Background: a floor-drying squeegee wipes water toward a suction port at its middle. This is the trailing wiper; only the bar's two support wheels touch the floor behind it. Heights are from its lower edge before it bends.

- It lies against the bar's rear face, which bulges rearward with a radius of 1,000 mm, is 556 mm wide and reaches from 20 to 55 mm up.
- A 1.5 mm thick strap clamps it from behind, from 18 to 36 mm up.
- Six M4 screws pass through at 27 mm up, at 50, 150 and 250 mm to each side of the middle.
- Support wheels let the bar down until the edge is bent by 2.5 mm.
- It must wipe at least 580 mm wide and let no water through.
- Alkaline cleaner, grit, daily wear; it should be easy to renew.
- 500 a year for new machines.

This is a flat strip that takes its curve from the bar. Natural rubber, 3 mm thick, bends to the 1,000 mm radius with only 1.5 / 1,000 = 0.15 % strain at its faces, so it can be cut flat on a steel-rule die. That die is cheap, and spare blades come off it too.

The strip is 36 mm high. Its top is level with the strap's, so the strap clamps right up to the edge, and 18 mm hang free below the strap to bend over the floor. Set on the bar it spans 589 mm, about 16 mm beyond the bar at each end.

The lower edge is straight and unbroken, because this blade must hold the water back. The six 4.5 mm holes lie symmetrically about the middle. When one edge is worn, the blade can be turned end for end and wipes with its other face.

CAD program (CadQuery, mm):

```python
"""Rear blade."""

import math
import cadquery as cq

CLEARANCE = {3: 3.4, 4: 4.5, 4.2: 4.6, 5: 5.5, 6: 6.6, 8: 9}
BLADE_R, BLADE_Y, BLADE_T, BLADE_H, SQUEEGEE_W = 1000, 324, 3, 36, 591
STRAP_Z, STRAP_SCREWS = (18, 36), (50, 150, 250)
CENTRE_Y = BLADE_Y - BLADE_R


def on_arc(x, out=0):
    """A point so far out from the bar's curved face, relative to the centre of the arc."""
    scale = (BLADE_R + out) / BLADE_R
    return x * scale, math.sqrt(BLADE_R ** 2 - x ** 2) * scale


BLADE_HALF = SQUEEGEE_W / 2 - 1

result = (
    cq.Workplane("XY", origin=(0, CENTRE_Y, 0))
    .moveTo(*on_arc(-BLADE_HALF))
    .threePointArc(on_arc(0), on_arc(BLADE_HALF))
    .lineTo(*on_arc(BLADE_HALF, BLADE_T))
    .threePointArc(on_arc(0, BLADE_T), on_arc(-BLADE_HALF, BLADE_T))
    .close()
    .extrude(BLADE_H)
)

# radial screw holes
for x in [s * x for s in (1, -1) for x in STRAP_SCREWS]:
    plane = cq.Plane(origin=(0, CENTRE_Y, sum(STRAP_Z) / 2), xDir=(0, 0, 1), normal=(*on_arc(x), 0))
    result = result.cut(
        cq.Workplane(plane)
        .workplane(offset=BLADE_R - 1)
        .circle(CLEARANCE[4] / 2)
        .extrude(BLADE_T + 2)
    )
```
